Users of our tube furnace need a tray that carries their samples to the middle of a round ceramic tube, 75 mm in the bore. It should hold at least two 50.8 mm wafers or discs lying flat, or a loose charge of up to 2 kg.

The tray slides along the bottom of the bore, pushed and drawn from either end with a wire hook of less than 6 mm. It must sit steadily there and not rock. The charge will be laid within 20 mm of the tray's middle line. The even-temperature zone is 300 mm long, and every sample has to lie inside it.

It works in air at up to 1500 °C, touches the samples directly, and must not contaminate them. It heats at about 5 °C a minute and cools naturally. We ship one with each furnace, 60 a year.

Three wafers fit in a row well inside the even zone, so the tray is 200 mm long with three pockets at 56 mm pitch. Each pocket is 51.8 mm across and 1 mm deep, which gives a 50.8 mm wafer 0.5 mm of play all round.

The tray is 58 mm wide. Its flanks follow the bore's 37.5 mm radius, and its flat underside stays 5 mm above the bottom of the bore. It therefore rests on its two flanks, and does not rock as it would on a single line in the middle.

The body is 11 mm thick. Carried only at its ends, with 2 kg in the middle, it would see 20 N × 200 mm / 4 over about 750 mm³, or 1.3 MPa, which is little for alumina.

A 6 mm hole near each end takes the hook. Alumina stands 1500 °C and keeps the samples clean. The blank is pressed isostatically, then shaped and pocketed before firing, while it is still soft; at 60 a year that needs no shaped die.

The model, in build123d:

```python
"""Sample tray. A hearth tile that rides on its two flanks in the tube's bore, with three pockets and a hole at each end for the hook."""

from build123d import *

TUBE_BORE = 75
TRAY_L, TRAY_W, TRAY_H, TRAY_RELIEF, HOOK_HOLE, HOOK_HOLES = 200, 58, 16, 5, 6, 182
POCKET_D, POCKET_DEPTH, POCKET_PITCH, POCKETS = 51.8, 1, 56, 3  # wafer pocket 50.8

with BuildPart() as part:
    with BuildSketch(Plane.YZ):
        with Locations((0, TRAY_RELIEF)):
            Rectangle(TRAY_W, TRAY_H - TRAY_RELIEF, align=(Align.CENTER, Align.MIN))
        Circle(TUBE_BORE / 2, align=(Align.CENTER, Align.MIN), mode=Mode.INTERSECT)
    extrude(amount=TRAY_L / 2, both=True)
    with Locations((0, 0, TRAY_H)):
        with GridLocations(POCKET_PITCH, 0, POCKETS, 1):
            Hole(POCKET_D / 2, POCKET_DEPTH)
        with GridLocations(HOOK_HOLES, 0, 2, 1):
            Hole(HOOK_HOLE / 2)

result = part.part
```
